On our rear shock absorber, the rider sets spring preload with a ring on the body tube's M54 x 1.5 thread. We need a second piece on that thread that jams against it and keeps the setting under vibration.

Take the preload ring's back face, at its normal setting, as datum. That face is flat and 76 mm across. The head starts 13 mm behind it. For a spring change the preload ring must be able to back off 8.5 mm, with your piece still on the thread.

The spring pushes toward your piece with up to 6.6 kN, and once jammed it may carry all of that. Riders use a hook spanner for 76 mm rings, with a nose up to 12 mm wide and 3.5 mm deep. There is little room to swing it. Expect mud and salt. 20,000 a year.

The room decides the thickness: 13 - 8.5 leaves 4.5 mm, so I make the ring 4 mm thick. That is enough thread. Taking half of the cylinder at the thread as metal, 6,600 / (0.5 x π x 54 x 4) = 19 MPa, which is little for S355 steel.

A flat ring of even thickness can be blanked from strip, threaded, tumbled and zinc plated. The outside is 76 mm to suit the spanner. Eight notches, 13 mm wide and 4 mm deep, give a new grip every 45 degrees, which helps where the swing is short. Below each notch 7 mm of metal remains to the thread, well over the strip's thickness, so the punch does not distort it. All notch corners have a 1.5 mm radius, for the tool's life and the rider's fingers.

The part in FreeCAD (millimetres):

```python
"""Lock ring."""

import FreeCAD as App
import Part
from FreeCAD import Vector

THREAD_D = 54
RING_D, RING_T, NOTCHES, NOTCH_W, NOTCH_DEEP, NOTCH_R = 76, 4, 8, 13, 4, 1.5


ring = Part.makeCylinder(RING_D / 2, RING_T)

notch = Part.makeBox(
    2 * NOTCH_DEEP, NOTCH_W, RING_T, Vector(RING_D / 2 - NOTCH_DEEP, -NOTCH_W / 2, 0)
)
for i in range(NOTCHES):
    ring = ring.cut(notch.rotated(Vector(0, 0, 0), Vector(0, 0, 1), i * 360 / NOTCHES))

upright_edges = [e for e in ring.Edges if e.BoundBox.ZLength > RING_T / 2]
ring = ring.makeFillet(NOTCH_R, upright_edges)

ring = ring.cut(Part.makeCylinder(THREAD_D / 2, RING_T))

result = ring
Part.show(result)
```
